It closes the back of a servo motor, holds the rear bearing and carries the encoder. Datum: the housing's end face, plus to the rear; angles anticlockwise seen from behind.
- Housing: 120 H7 bore, 130 mm square outline with 22 mm corner reliefs. Four M5 tie screws at radius 68 mm, 58° and every 90°; 5 mm dowel at 122°.
- Bearing: 47 x 14 mm, from -5 to 9 mm. It must slide endwise from 0 to 90 °C, but its outer ring mustn't creep round. A wave spring behind it, 2.2 mm high, pushes with 90 N.
- Shaft: 20 mm, ending in a 14 mm neck that passes through.
- Winding: fills radii 50 to 56 mm back to 10.5 mm. Insulating tape, 0.25 mm thick, is glued to the spigot's inside from -5 to 3 mm and stands out to -7 mm.
- Encoder: two M3 screws at ±26.5 mm on the horizontal line, on a face at 19 mm.
- Encoder cover: 66 mm bore, face at 14 mm, M4 screws on a 60 mm square.
- Load 417 N radial. IP65. 20,000 a year.

This piece has pockets on both sides and only a few precise diameters, which suits a die casting in A380. Spigot and bearing seat are turned in one clamping so that the shaft stays central.

The bearing seat is 47.02 ±0.008 mm, so even the largest ring, 47.000 mm, has 0.012 mm of play. Cooling from 20 to 0 °C takes away 47 x 11e-6 x 20 = 0.010 mm of that play, so the ring still slides. G6 starts at 47.009 mm and could leave none. An O-ring in a groove 1.3 mm deep grips it lightly against creep. The spring rests on a floor at 11.2 mm, which also clears the winding.

The middle rises as a dome of 120 mm to 14 mm, while the clamped edge is 6 mm thick. Ribs join the bearing's hub to four bosses for the cover's screws. Their threads are blind, so they don't leak.

A 119.97 mm spigot fits the housing and a 65.97 mm ring fits the cover, each with an O-ring groove. Two lugs inside the ring take the encoder's screws at its end face.

CAD program (CadQuery, mm):

```python
"""Rear shield. z = 0 is the housing's end face; stations (..._AT) count from the motor's mounting face, 93 in front of it."""

import math
import cadquery as cq

DRAFT = 1.5  # on die castings
STOCK = 0.5  # on cast faces that are machined
CAST_R, ROOT_R = 1, 0.5  # in cast corners, and at the roots of ribs and bosses
LEAD_IN = 0.5
SLIP = 0.03  # a spigot's clearance, on the diameter
PITCH = {2: 0.4, 2.5: 0.45, 3: 0.5, 4: 0.7, 5: 0.8, 6: 1}  # ISO coarse threads
CLEAR = {2.5: 2.9, 3: 3.4, 4: 4.5, 5: 5.5}
GROOVE_W = 2
GROOVE_DEEP = 1.15
GROOVE_FROM = 1.5
SPIGOT_L = 5
FRAME = 130
RIB_W = 3
LUG_W = 8
WALL = 3
REAR_BEARING, REAR_BEARING_AT = (20, 47, 14, 28.6), 88  # 6204
HUB_WALL = 4.5
REAR_SEAT_PLAY = 0.02  # held within 0.008 either way: the rear bearing floats, also at 0 C
CREEP_GROOVE_FROM, CREEP_GROOVE_DEEP = 2.5, 1.3  # a lightly squeezed O-ring keeps its outer ring from turning in the warm seat
WAVE = (46.6, 39.2, 0.6, 2.2)  # outside, inside, thickness, fitted height; its free height is 3.9
ARM_W, ARM_R, RELIEF_R = 86, 6, 8
BODY_END_AT = 99
SHIELD_T = 6
SHIELD_AT = BODY_END_AT - SHIELD_T
TIE_R = 68
TIE_ANGLE = 58
TIE_SPOT_D = 11
TIE_SPOT = 0.5
DOWEL_D = 5
DOWEL_IN = 4
STATOR_D = 120
DOME_H, DOME_D, SHAFT_HOLE_D = 14, 120, 24
COVER_BORE, COVER_PITCH, COVER_TAP, COVER_BOSS_FROM = 66, 60, 8.5, 2
PLATE_SCREW_R, PLATE_TAP = 26.5, 5.5
SHIELD_RIM_R = STATOR_D / 2 - WALL + 0.3  # inside the spigot, at the casting's mouth
PLATE_EYE_D = 7
CORNER = FRAME / math.sqrt(2)  # clears the corners of the square outline


def lean(height, angle=DRAFT):
    return height * math.tan(math.radians(angle))


def polar(radius, angle):
    return radius * math.cos(math.radians(angle)), radius * math.sin(math.radians(angle))


def outline(points):
    """A polygon; a third number rounds that corner."""
    corners = [p[:2] for p in points]
    shape = cq.Sketch().polygon(corners + corners[:1])
    for x, y, radius in (p for p in points if len(p) == 3):
        shape = shape.vertices(cq.selectors.NearestToPointSelector((x, y, 0))).fillet(radius).reset()
    return shape


def section(points):
    """Half of a round piece, from points (radius, z)."""
    return cq.Workplane("XZ").placeSketch(outline(points))


def groove(diameter, start, width=GROOVE_W, deep=GROOVE_DEEP):
    """The section of a groove in a round face; a negative depth lies in a bore."""
    mouth, floor = diameter / 2 + math.copysign(0.2, deep), diameter / 2 - deep
    return section([(floor, start), (mouth, start), (mouth, start + width), (floor, start + width)])


def drill_depth(d, depth):
    return round(depth + 1.5 * PITCH[d] + 0.1, 1)


def tapped(d, depth, point=140):
    """A blind tapped hole that goes down from z = 0, with its countersink and its drill's point."""
    core, floor, mouth = (d - PITCH[d]) / 2, drill_depth(d, depth), d / 2 + 0.2
    return section([(0, 0), (mouth, 0), (d / 2, -0.2), (d / 2, -depth), (core, -depth), (core, -floor), (0, -floor - lean(core, 90 - point / 2))]).revolve().val()


def facing(z, way):
    """A plane across the axis that looks to the rear (1) or the front (-1), with Y up."""
    return cq.Workplane(cq.Plane(origin=(0, 0, z), xDir=(way, 0, 0), normal=(0, 0, way)))


def cross(width, length, arm_w, arm_l, tip_r, root_r):
    """A rectangle with its four corners relieved."""
    quarter = [(width / 2, arm_l / 2, tip_r), (arm_w / 2, arm_l / 2, root_r), (arm_w / 2, length / 2, tip_r)]
    half = quarter + [(-x, y, r) for x, y, r in reversed(quarter)]
    return outline(half + [(-x, -y, r) for x, y, r in half])


TIE_SCREWS = [polar(TIE_R, TIE_ANGLE + 90 * i) for i in range(4)]
SPARE_PORTS = [(-x, y) for x, y in TIE_SCREWS]
DOWEL = SPARE_PORTS[0]
SHIELD_SPIGOT_R, COVER_SPIGOT_R = (STATOR_D - SLIP) / 2, (COVER_BORE - SLIP) / 2
HUB_FROM, SPRING_SEAT, SHIELD_SEAT_D = REAR_BEARING_AT - SHIELD_AT, REAR_BEARING_AT + REAR_BEARING[2] + WAVE[3] - SHIELD_AT, REAR_BEARING[1] + REAR_SEAT_PLAY
SHIELD_FRONT = [(REAR_BEARING[1] / 2 - 2, -SPIGOT_L), (SHIELD_SPIGOT_R - LEAD_IN, -SPIGOT_L), (SHIELD_SPIGOT_R, LEAD_IN - SPIGOT_L), (SHIELD_SPIGOT_R, 0), (CORNER, 0)]
SHIELD_BORE = [(SHIELD_SEAT_D / 2 + LEAD_IN, HUB_FROM), (SHIELD_SEAT_D / 2, HUB_FROM + LEAD_IN), (SHIELD_SEAT_D / 2, SPRING_SEAT), (SHAFT_HOLE_D / 2 - 1, SPRING_SEAT)]
SHIELD_BACK = [(PLATE_SCREW_R - 6, DOME_H + SPIGOT_L), (COVER_SPIGOT_R - LEAD_IN, DOME_H + SPIGOT_L), (COVER_SPIGOT_R, DOME_H + SPIGOT_L - LEAD_IN), (COVER_SPIGOT_R, DOME_H), (DOME_D / 2 + 1, DOME_H)]


def inside_corners(part):
    """The sharp edges at which two faces close in on the air."""

    def closes_in(edge):
        middle, faces = edge.positionAt(0.5), edge.ancestors(part, "Face").Faces()
        across = faces[0].normalAt(middle).normalized() - faces[-1].normalAt(middle).normalized()
        return across.Length > 0.4 and all(part.isInside(middle + across * way) for way in (0.03, -0.03))

    return [edge for edge in part.Edges() if closes_in(edge)]


def skimmed(contour, z):
    """The stock between a contour and the plane z."""
    return section([*contour, (contour[-1][0], z), (contour[0][0], z)])


def bored(contour):
    """The stock between a contour and the axis."""
    return section([*contour, (0, contour[-1][1]), (0, contour[0][1])])


def dowel_hole():
    """Reamed for the dowel, going down from z = 0."""
    r = DOWEL_D / 2
    return section([(0, 0), (r + 0.3, 0), (r, -0.3), (r, -DOWEL_IN), (r - 0.1, -DOWEL_IN), (r - 0.1, -DOWEL_IN - 0.6), (0, -DOWEL_IN - 0.6)]).revolve().val()


def rear_shield_casting():
    front, back, ring_end, floor = -SPIGOT_L - STOCK, DOME_H + STOCK, DOME_H + SPIGOT_L + STOCK, SPRING_SEAT
    seat, hub, rim, ring = REAR_BEARING[1] / 2 - STOCK, REAR_BEARING[1] / 2 + HUB_WALL, STATOR_D / 2 - WALL, COVER_BORE / 2 - WALL
    flange = (
        facing(-STOCK, 1)
        .placeSketch(cross(FRAME, FRAME, ARM_W, ARM_W, ARM_R, RELIEF_R))
        .extrude(SHIELD_T + STOCK, taper=DRAFT)
        .cut(cq.Workplane().circle(rim + 1).extrude(FRAME, both=True))
    )
    dome = section([
        (SHIELD_RIM_R, front), (STATOR_D / 2 + STOCK, front), (STATOR_D / 2 + STOCK + lean(SPIGOT_L), -STOCK), (rim + 2, -STOCK), (rim + 2, SHIELD_T), (DOME_D / 2, SHIELD_T), (DOME_D / 2 - lean(back - SHIELD_T), back, WALL),
        (COVER_BORE / 2 + STOCK + lean(SPIGOT_L), back), (COVER_BORE / 2 + STOCK, ring_end), (ring, ring_end), (ring - lean(SPIGOT_L + STOCK, 3), DOME_H, CAST_R),
        (SHAFT_HOLE_D / 2, DOME_H), (SHAFT_HOLE_D / 2 + lean(WALL, 5), floor - STOCK), (seat - lean(floor - HUB_FROM), floor - STOCK, CAST_R), (seat, front),
        (hub, front), (hub + lean(floor - front), floor, CAST_R), (SHIELD_RIM_R - lean(floor - front), floor, CAST_R)]).revolve()

    # bosses for the cover's screws
    boss_h, boss_r = floor + 1 - COVER_BOSS_FROM, LUG_W / 2 + lean(floor - COVER_BOSS_FROM, 3)
    boss = cq.Workplane().circle(boss_r).workplane(offset=-boss_h).circle(boss_r - lean(boss_h, 3)).loft().val()
    bosses = facing(floor + 1, 1).rarray(COVER_PITCH, COVER_PITCH, 2, 2).eachpoint(lambda loc: boss.moved(loc), True)

    # ribs from the hub to the bosses
    rib_h, rib_l = floor + 1 - COVER_BOSS_FROM - 2, COVER_PITCH / math.sqrt(2) - hub + 1
    rib = (
        cq.Workplane()
        .rect(rib_l, RIB_W)
        .workplane(offset=-rib_h)
        .rect(rib_l - 2 * lean(rib_h), RIB_W - 2 * lean(rib_h))
        .loft()
        .val()
    )
    ribs = (
        facing(floor + 1, 1)
        .polarArray((hub + COVER_PITCH / math.sqrt(2) - 1) / 2, 45, 360, 4)
        .eachpoint(lambda loc: rib.moved(loc), True)
    )

    # lugs for the encoder's screws
    lugs = (
        facing(DOME_H - 1, 1)
        .polarArray(PLATE_SCREW_R + 1, 0, 360, 2)
        .slot2D(2 + PLATE_EYE_D + 0.5, PLATE_EYE_D + 0.5)
        .extrude(ring_end - DOME_H + 1, taper=DRAFT)
    )

    casting = flange.union(dome).union(bosses).union(ribs).union(lugs)
    return casting.newObject(inside_corners(casting.val())).fillet(ROOT_R)


cover_tap, plate_tap, dowel = tapped(4, COVER_TAP), tapped(3, PLATE_TAP), dowel_hole()

shield = (
    rear_shield_casting()
    .cut(skimmed(SHIELD_FRONT, -SPIGOT_L - 1).revolve())
    .cut(groove(2 * SHIELD_SPIGOT_R, -GROOVE_FROM - GROOVE_W).revolve())
    .cut(bored(SHIELD_BORE).revolve())
    .cut(groove(SHIELD_SEAT_D, HUB_FROM + CREEP_GROOVE_FROM, deep=-CREEP_GROOVE_DEEP).revolve())
    .cut(skimmed(SHIELD_BACK, DOME_H + SPIGOT_L + 1).revolve())
    .cut(groove(2 * COVER_SPIGOT_R, DOME_H + GROOVE_FROM).revolve())
    .copyWorkplane(facing(SHIELD_T, 1))
    .pushPoints(TIE_SCREWS)
    .cboreHole(CLEAR[5], TIE_SPOT_D, TIE_SPOT, SHIELD_T)
    .copyWorkplane(facing(DOME_H, 1))
    .rarray(COVER_PITCH, COVER_PITCH, 2, 2)
    .cutEach(lambda loc: cover_tap.moved(loc), True)
    .copyWorkplane(facing(DOME_H + SPIGOT_L, 1))
    .polarArray(PLATE_SCREW_R, 0, 360, 2)
    .cutEach(lambda loc: plate_tap.moved(loc), True)
    .copyWorkplane(facing(0, -1))
    .pushPoints([(-DOWEL[0], DOWEL[1])])
    .cutEach(lambda loc: dowel.moved(loc), True)
)

result = shield
```
